- Gives the palm a soft, non-slip hold on the fixed handle of a plastic pipe cutter.
- The handle is an aluminium casting in two halves, split along its middle. From 42 to 150 mm behind the blade pivot it narrows to a hollow spine 18 mm wide, with walls of about 2.3 mm. The spine may be given holes and grooves.
- Below the spine the bare casting is about 22.6 mm wide at mid-length. The palm should feel no step there.
- A hard squeeze presses on it with 300 N, and the hand twists and drags along it.
- One case screw lies under it, 116 mm behind the pivot. A dealer must be able to take the grip off by hand and put it back.
- Rain, mud and sweat.
- 50,000 a year.

A soft skin that must come off by hand and go back on points to a snap fit, not glue or overmoulding. Injection-moulded TPE is soft enough for that and for the palm.

The grip is a saddle, about 2 mm thick, over the top and both flanks of the spine. Its outside carries on the shape of the bare casting, so no step is left.

Six studs along the middle hold it down. Each is 3.6 mm thick with a 5 mm barb that snaps through the spine's wall. They sit on the split between the halves, so each casting needs only half-holes, open at its parting face.

Studs alone would let the lower edges peel under a dragging hand. A bead 0.8 mm deep along each edge therefore snaps into a groove in the flank. Barbs and beads are small enough for the TPE to strip off the mould's core without slides.

The part in CadQuery (millimetres):

```python
"""Upper grip."""

from math import copysign, hypot, radians, tan
import cadquery as cq

HALF = 13.5
EDGE_R = 1
DRAFT = 1.5
CORE_DRAFT = 3
NECK, SIDE_TAPER = 41.5, 0.03
HEAD = [(34.8, 2, 0), (44, 0, 0), (44, 23.2, 0), (35.5, 29, 0)]  # the end of the head, where the handle starts
TEMPLE, TEMPLE_ANGLE, TEMPLE_SLOPE = (34, 16), 20, 6
FIXED_HANDLE = [(48, -0.9, 21.1, 12.6, 3.5), (56, -2.5, 17.1, 11.9, 6.5), (68, -4.4, 13.7, 11.4, 8.5), (84, -6.2, 12.2, 11.3, 9),
                (102, -7.2, 11.5, 11.3, 9), (120, -7.3, 10.5, 11.2, 9), (138, -6.5, 8.7, 10.9, 8.5), (154, -5.1, 6.4, 10.5, 8)]
FIXED_TAIL = [(30, -12, 0), (146, -12, 0), (152.6, -4.5, 2), (151, 6.3, 2), (140, 14, 0), (130, 40, 0), (30, 40, 0)]
SPINE = [(40, -12, 0), (150.3, -12, 0), (149, 5, 0), (112, 9.2, 300), (68, 10.3, 50), (40, 21.5, 0)]
SPINE_HALF, SPINE_R = 9, 6.8
GRIP_T = 2.2
STUD_D = 3.6
STUD_L = 4.4
BARB_D = 5
BEAD_T = 0.8
UPPER_GRIP = [(42.3, 30, 0), (48.5, 11.3, 14), (75, 1.2, 90), (115, -0.8, 300), (160, -0.9, 0), (160, 30, 0)]
UPPER_STUDS = [(50, 19.6), (65, 14.1), (84, 12.2), (105, 11.3), (127, 9.8), (141, 8.3)]
UPPER_BEAD = [(52, -5, 0), (143, -5, 0), (143, 0.9, 1), (115, 1, 300), (75, 3, 90), (52, 11.8, 1)]


def outline(plane, corners, inset=0):
    """A closed wire through counterclockwise corners (x, y, radius), moved inward by inset; the first corner is sharp."""
    points = [cq.Vector(x, y) for x, y, _ in corners]
    path = plane
    for i, (_, _, radius) in enumerate(corners):
        before = (points[i] - points[i - 1]).normalized()
        after = (points[(i + 1) % len(points)] - points[i]).normalized()
        turn = before.cross(after).z
        corner = points[i] + (after - before) * (inset / turn)
        if i == 0:
            path = path.moveTo(corner.x, corner.y)
        elif radius == 0:
            path = path.lineTo(corner.x, corner.y)
        else:
            r = radius - copysign(1, turn) * inset
            reach = r * tan(before.getAngle(after) / 2)
            start = corner - before * reach
            middle = corner + (after - before).normalized() * (hypot(r, reach) - r)
            end = corner + after * reach
            path = path.lineTo(start.x, start.y).threePointArc((middle.x, middle.y), (end.x, end.y))
    return path.close().val()


def drafted(corners, start, end, draft):
    """A prism from z = start to z = end that narrows on its way."""
    inset = abs(end - start) * tan(radians(draft))
    rims = [outline(cq.Workplane("XY", origin=(0, 0, start)), corners),
            outline(cq.Workplane("XY", origin=(0, 0, end)), corners, inset)]
    return cq.Workplane(obj=cq.Solid.makeLoft(rims, True))


def both_sides(half):
    return half.union(half.mirror("XY"))


def neck_section():
    """The section of the head that the handle grows from."""
    temple = (
        cq.Workplane("XY")
        .box(80, 100, 10, centered=(True, True, False))
        .rotate((0, 0, 0), (0, 1, 0), TEMPLE_SLOPE)
        .rotate((0, 0, 0), (0, 0, 1), TEMPLE_ANGLE)
        .translate((*TEMPLE, HALF))
    )
    head = drafted(HEAD, 0, HALF + 2, DRAFT).cut(temple)
    head = head.faces(">Z").edges("<Y or >Y").fillet(EDGE_R)
    head = head.cut(cq.Workplane("XY").box(20, 100, 60).translate((NECK + 10, 0, 0)))
    return head.faces(">X").wires().val()


def handle_section(x, low, high, half, radius):
    lean = tan(radians(DRAFT))
    corners = [(low, 0, 0), (high, 0, 0), (high - half * lean, half - (high - low) * SIDE_TAPER, radius), (low + half * lean, half, EDGE_R)]
    return outline(cq.Workplane("YZ", origin=(x, 0, 0)), corners)


def body_form():
    """One half of the tool's handle, with its grip."""
    sections = [neck_section(), *[handle_section(*row) for row in FIXED_HANDLE]]
    handle = cq.Workplane(obj=cq.Solid.makeLoft(sections))
    return handle.intersect(drafted(FIXED_TAIL, -1, HALF, DRAFT))


def upper_spine():
    spine = drafted(SPINE, 0, SPINE_HALF, DRAFT)
    spine = (
        spine.faces(">Z")
        .edges(cq.selectors.NearestToPointSelector((100, 10, SPINE_HALF)))
        .fillet(SPINE_R)
    )
    return spine.cut(drafted(UPPER_BEAD, SPINE_HALF + 1, SPINE_HALF - BEAD_T, CORE_DRAFT))


def barbed_stud():
    """A barbed stud that reaches down from a grip through the wall of its spine."""
    root, barb = GRIP_T - 1, BARB_D / 2
    return (
        cq.Workplane("XY")
        .polyline([(0, -root), (STUD_D / 2, -root), (STUD_D / 2, -STUD_L), (barb, -STUD_L),
                   (barb, -STUD_L - 0.5), (1.3, -STUD_L - 2), (0, -STUD_L - 2)])
        .close()
        .revolve(360, (0, 0, 0), (0, 1, 0))
    )


grip_zone = both_sides(drafted(UPPER_GRIP, 0, HALF, -DRAFT))
grip = both_sides(body_form().intersect(grip_zone).cut(both_sides(upper_spine())))

stud = barbed_stud()
for x, y in UPPER_STUDS:
    grip = grip.union(stud.translate((x, y, 0)))

result = grip
```
